A foundry robot's fixed foot carries all that turns and takes in the cables. Datum: floor, z up the turning axis, x toward the plugs.
- Floor plate: top z 25; eight M24 threads on 890, first at 22.5°; two 16 mm dowels, radius 441.47, at 72.18° and 252.18°.
- Reducer: face z 290, 400 pilot 4 proud, twelve M16 threads on 330.
- Cable tube: 94 collar, 136 flange against z 262, four M6 on 120.
- Turntable disc: underside z 497, 940 across; a felt strip 9 wide on the base's rim, z 492, wipes it.
- Stop post: 45 across at x −340, held from z 270 to 345.
- Plug panel 188×340: plane x 428, centre z 255, six M6 at y ±84, 158 apart.
- Service cover 220×184: 428 out at 135°, centre z 150, four M6 at 198×162.
- Cable eye: under the deck against z 259, two M8 at x 205, y ±22.
- Earth lug: against z 262, one M6 at radius 110, −15°.
- Gauge pin for the turntable's zero: 8 mm hole, 10 deep, down from z 438 at x 414.

Peak moments: 24 kN m overturning, 12 about z. Dusty. Twenty a year.

The 24 kN m has to pass from the reducer's face to a much wider ring of bolts, so the base is a drum with a deck. It is grey iron, sand cast on one core, which forms drum, deck and both panel frames together. Twenty a year suits a pattern.

- The wall is 13 mm thick and the drum tapers from 820 to 800 mm.
- The deck is 18 mm thick, and 28 under the reducer's screws. Eight ribs of 14 mm tie it to the wall in line with the foot lugs.
- Each M24 sees up to 4 × 24 / (8 × 0.89) = 13.5 kN from the moment.
- The post stands in a cast boss with a socket 75 mm deep.
- One dowel hole is round. The other is a slot that points at it, so small errors in spacing don't jam the base.
- A rebate 2 mm deep round each window takes a foam gasket against dust.
- Four 9 mm holes drain the deck.
- The 96 mm hole for the cable tube leaves only 1 mm round the 94 collar, and a cored hole can be out by 2 mm. So it is cored at 90, which leaves 3 mm a side, and bored to 96 in line with the reducer's seat.

The part in CadQuery (millimetres):

```python
"""Base."""

import math
import cadquery as cq

PITCH = {6: 1, 8: 1.25}
CLEARANCE = {16: 17.5, 24: 25}
COUNTERBORE = {24: 52}
STOCK = 3  # left on cast faces that are machined
SLOT_PLAY, SLOT_FLOAT = 0.03, 1  # a slot for the second of two dowels: over the pin across, and free each way toward the first
EASY = 0.06  # a spigot under its bore
LEAD = 0.5  # lead-in chamfer
GAUGE = (8, 10)  # reamed mastering holes, across and deep: each joint has a pair, which a gauge pin or bridge lines up at its zero


def tap_drill(m):
    return round(m - PITCH[m] + 0.001, 1)


def run_out(m):
    """How far the tap drill goes beyond a blind thread."""
    return round(1.7 * PITCH[m], 1)


PILOT = 3  # how far an output stands in its recess
J1_OUTPUT, J1_CIRCLE, J1_SCREW, J1_GRIP = 400, 330, 16, 28
J1_DECK = 290
DRUM_FOOT, DRUM_TOP, DRUM_HIGH, DRUM_WALL = 410, 400, 492, 13
SOLE_T = 25
FOOT_R, FOOT_HIGH, LUG_R, LUG_W, LUG_HIGH = 420, 45, 476, 110, 54
ANCHOR_R, ANCHOR_M, ANCHOR_GRIP = 890 / 2, 24, LUG_HIGH - STOCK - SOLE_T
ANCHOR_TURNS = [22.5 + 45 * k for k in range(8)]
SOLE_PIN = (16, 40)
DECK_UNDER, DECK_TOP, DECK_PAD, DECK_HOLE = 259, 277, 215, 96
BASE_RIB = 14
DRAIN = 9  # drain holes, which also take the fixtures' screws
BOX_FACE = 428
PLUG_BOX = (198, 430)  # wide, high
PLUG_Z = 255
PLUG_WINDOW = (140, 290)
PANEL_BOLTS = (6, 4, 16)  # thread, grip, length
SERVICE_TURN = 135
SERVICE_BOX = (230, 250)
SERVICE_Z = 150
SERVICE_WINDOW = (176, 140)
SERVICE_BOLTS = (6, 2, 12)
WINDOW_R = 12
REBATE = 6
REBATE_DEEP = 2
STOP_R, STOP_BOSS, STOP_HIGH, STOP_SOCKET = 340, (100, 116), 345, (45.5, 75)
J1_GAUGE_R = 414
TUBE_BOLTS = (6, 8, 20)
EARTH_BOLT = (6, 1, 12)  # on bare iron under the deck; its wire comes in between two output screws
EYE_BOLTS = (8, 3, 16)


def level(z, x=0, y=0):
    return cq.Workplane("XY", origin=(x, y, z))


def side_plane(turn, z):
    """A box's machined face: x across, y up."""
    c, s = math.cos(math.radians(turn)), math.sin(math.radians(turn))
    return cq.Plane(origin=(BOX_FACE * c, BOX_FACE * s, z), xDir=(-s, c, 0), normal=(c, s, 0))


def rounded(w, h, r):
    return cq.Sketch().rect(w, h).vertices().fillet(r)


def turned(points):
    """An outline of (r, z), revolved about z."""
    return cq.Workplane("XZ").polyline(points).close().revolve(360, (0, 0, 0), (0, 1, 0))


def tapped(places, m, grip, length):
    """Tapped holes: the thread at its major diameter, and the tap drill's run-out."""
    depth = length - grip + 1.5 * PITCH[m]
    thread = places.circle(m / 2).extrude(-depth)
    drill = places.circle(tap_drill(m) / 2).extrude(-depth - run_out(m))
    return thread.union(drill)


def drum_radius(z):
    return DRUM_FOOT + (DRUM_TOP - DRUM_FOOT) * z / DRUM_HIGH


def inside(z):
    return drum_radius(z) - DRUM_WALL


PLUG_AT = side_plane(0, PLUG_Z)
SERVICE_AT = side_plane(SERVICE_TURN, SERVICE_Z)

# the cast body
under, neck = SOLE_T - STOCK, FOOT_HIGH + 8
base = turned([(0, under), (FOOT_R, under), (FOOT_R - 1, FOOT_HIGH), (drum_radius(neck), neck), (DRUM_TOP, DRUM_HIGH), (0, DRUM_HIGH)])
lug = (
    level(under, ANCHOR_R - 20)
    .placeSketch(rounded(2 * (LUG_R + 20 - ANCHOR_R), LUG_W, 14))
    .extrude(LUG_HIGH - under, taper=3)
)
for turn in ANCHOR_TURNS:
    base = base.union(lug.rotate((0, 0, 0), (0, 0, 1), turn))
for turn, (wide, high) in ((0, PLUG_BOX), (SERVICE_TURN, SERVICE_BOX)):
    box = (
        level(under, BOX_FACE + 11 - 50)
        .placeSketch(rounded(100, wide + 16, 12))
        .extrude(high + 8 - under, taper=1.1)
    )
    base = base.union(box.rotate((0, 0, 0), (0, 0, 1), turn))

# The hollows under and over the deck, and the two windows
lower = turned([(0, 0), (inside(0), 0), (inside(DECK_UNDER), DECK_UNDER - 10), (inside(DECK_UNDER) - 10, DECK_UNDER), (0, DECK_UNDER)])
rib = (
    cq.Workplane("XZ")
    .polyline([(200, DECK_UNDER + 1), (DRUM_FOOT, DECK_UNDER + 1), (DRUM_FOOT, 60), (375, 60), (200, DECK_UNDER - 20)])
    .close()
    .extrude(BASE_RIB / 2, both=True)
)
for turn in ANCHOR_TURNS:
    lower = lower.cut(rib.rotate((0, 0, 0), (0, 0, 1), turn))

top = J1_DECK + PILOT
upper = turned([
    (0, DECK_UNDER - 1), (DECK_HOLE / 2 - STOCK, DECK_UNDER - 1), (DECK_HOLE / 2 - STOCK, top), (DECK_PAD, top),
    (DECK_PAD + 10, DECK_TOP), (inside(DECK_TOP) - 10, DECK_TOP), (inside(DECK_TOP), DECK_TOP + 10),
    (inside(DRUM_HIGH), DRUM_HIGH + STOCK), (0, DRUM_HIGH + STOCK),
])
post = level(DECK_TOP - 1, -STOP_R - 8).placeSketch(rounded(*STOP_BOSS, 30)).extrude(STOP_HIGH - DECK_TOP + 1)
upper = upper.cut(post)

base = base.cut(lower).cut(upper)
for plane, window, deep in ((PLUG_AT, PLUG_WINDOW, 75), (SERVICE_AT, SERVICE_WINDOW, 55)):
    base = base.cut(cq.Workplane(plane).workplane(offset=-deep).placeSketch(rounded(*window, WINDOW_R)).extrude(deep + 15))

# the sole, with a dowel hole and a slot that points at it
base = base.cut(level(SOLE_T).circle(1.5 * FOOT_R).extrude(-2 * STOCK))
pin_r = math.hypot(ANCHOR_R - 5, 36)
pin_turn = ANCHOR_TURNS[1] + math.degrees(math.atan2(36, ANCHOR_R - 5))
pin_x, pin_y = pin_r * math.cos(math.radians(pin_turn)), pin_r * math.sin(math.radians(pin_turn))
pin_deep = SOLE_PIN[1] / 2 + 1
slot_wide = SOLE_PIN[0] + SLOT_PLAY
base = base.cut(level(SOLE_T, pin_x, pin_y).circle(SOLE_PIN[0] / 2).extrude(pin_deep))
base = base.cut(level(SOLE_T, -pin_x, -pin_y).slot2D(2 * SLOT_FLOAT + slot_wide, slot_wide, pin_turn).extrude(pin_deep))

# where the gate is milled off
base = base.cut(level(SOLE_T, STOCK - FOOT_R - 10).rect(20, 120).extrude(FOOT_HIGH + 1 - SOLE_T))

# the reducer's seat, with a lead-in
seat_r = (J1_OUTPUT + EASY) / 2
base = base.cut(turned([(0, top), (seat_r + LEAD, top), (seat_r, top - LEAD), (seat_r, J1_DECK), (0, J1_DECK)]))
deck_spot = J1_CIRCLE + 40
base = base.cut(level(J1_DECK - J1_GRIP).circle(deck_spot / 2).extrude(-2 * STOCK))
base = base.cut(level(DECK_UNDER).circle(DECK_HOLE / 2).extrude(top - DECK_UNDER))  # in line with the reducer's seat, to clear the tube's collar
base = base.cut(level(STOP_HIGH, -STOP_R).circle(STOP_SOCKET[0] / 2).extrude(-STOP_SOCKET[1]))

# the boxes' faces and the windows' rebates
for plane, z, (wide, high) in ((PLUG_AT, PLUG_Z, PLUG_BOX), (SERVICE_AT, SERVICE_Z, SERVICE_BOX)):
    base = base.cut(cq.Workplane(plane).center(0, high / 2 + 39.5 - z).rect(wide + 40, high - 31).extrude(20))
for plane, (wide, high) in ((PLUG_AT, PLUG_WINDOW), (SERVICE_AT, SERVICE_WINDOW)):
    rebate = rounded(wide + 2 * REBATE, high + 2 * REBATE, WINDOW_R + REBATE)
    base = base.cut(cq.Workplane(plane).workplane(offset=-REBATE_DEEP).placeSketch(rebate).extrude(REBATE_DEEP))

# drains and clearance holes
base = base.cut(level(DECK_UNDER).polarArray(310, 45, 360, 4).circle(DRAIN / 2).extrude(J1_DECK - DECK_UNDER))
base = base.cut(level(SOLE_T - 1).polarArray(ANCHOR_R, 22.5, 360, 8).circle(CLEARANCE[ANCHOR_M] / 2).extrude(ANCHOR_GRIP + 2))
base = base.cut(level(SOLE_T + ANCHOR_GRIP).polarArray(ANCHOR_R, 22.5, 360, 8).circle(COUNTERBORE[ANCHOR_M] / 2).extrude(2 * STOCK))
base = base.cut(level(J1_DECK + 1).polarArray(J1_CIRCLE / 2, 0, 360, 12).circle(CLEARANCE[J1_SCREW] / 2).extrude(-J1_GRIP - 2))

# tapped holes
TUBE_AT = cq.Plane(origin=(0, 0, J1_DECK - J1_GRIP), xDir=(1, 0, 0), normal=(0, 0, -1))
DECK_EYE = cq.Plane(origin=(225, 0, DECK_UNDER), xDir=(0, 1, 0), normal=(0, 0, -1))  # grips the harness behind the sockets
earth = (110 * math.cos(math.radians(15)), 110 * math.sin(math.radians(15)))
for plane, points, bolts in (
    (TUBE_AT, [(x * 60 * math.sqrt(0.5), y * 60 * math.sqrt(0.5)) for x in (-1, 1) for y in (-1, 1)], TUBE_BOLTS),
    (TUBE_AT, [earth], EARTH_BOLT),
    (DECK_EYE, [(-22, -20), (22, -20)], EYE_BOLTS),
    (PLUG_AT, [(x, y) for x in (-84, 84) for y in (-158, 0, 158)], PANEL_BOLTS),
    (SERVICE_AT, [(x, y) for x in (-99, 99) for y in (-81, 81)], SERVICE_BOLTS),
):
    base = base.cut(tapped(cq.Workplane(plane).pushPoints(points), *bolts))

# mastering hole
base = base.cut(level(PLUG_BOX[1] + 8 + STOCK, J1_GAUGE_R).circle(GAUGE[0] / 2).extrude(-GAUGE[1] - STOCK))

result = base
```
